A brick clamp's soft pad wears and gets replaced on site. It needs a backing by which it is screwed to its finger.

Datum: bottom centre of the pad. The finger is a steel flat, 70 wide and 6 thick, with four countersunk M6 holes at x = ±19 and heights 19 and 76. The M6 × 10 screws come through from the far side. A sponge layer 76 wide and 95 high is bonded to the backing's other face.

The brick presses the pad against the finger, with up to 1,154 N in a fault. Along the face it pulls with only about 26 N while being lifted. Brick dust, indoors. Thickness counts, as space beside the bricks is short. 240 a year.

Gripping presses this plate onto the finger, so its screws never carry the grip, only the 26 N of lift and the clamping itself. Three millimetres of S235 with M6 tapped straight through gives three turns of thread, enough for that, and saves loose nuts that would have to sit inside the sponge.

The outline follows the sponge, 76 × 95 with 1 mm corner radii. It overhangs the finger by 3 mm each side, which a 3 mm plate bridges easily. The screws have 4 mm left after the finger, so their tips stand 1 mm proud into the sponge layer, which needs holes there.

Laser cutting suits a flat blank in these numbers without a press tool. Zinc plating guards it against rust.

The part in CadQuery (millimetres):

```python
"""Pad plate, drawn lying flat from its bottom centre: its height runs along Y, its thickness along Z."""

import cadquery as cq

PAD_W = 76
PAD_H = 95
PAD_PLATE_T, PAD_PLATE_R = 3, 1
PAD_SCREW, PAD_SCREW_X, PAD_SCREW_Z = 6, 38, 57

result = (
    cq.Workplane("XY", origin=(0, PAD_H / 2, 0))
    .rect(PAD_W, PAD_H)
    .extrude(PAD_PLATE_T)
    .edges("|Z")
    .fillet(PAD_PLATE_R)
    .faces(">Z")
    .workplane(origin=(0, PAD_H / 2, PAD_PLATE_T))
    .rarray(PAD_SCREW_X, PAD_SCREW_Z, 2, 2)
    .hole(PAD_SCREW)
)
```
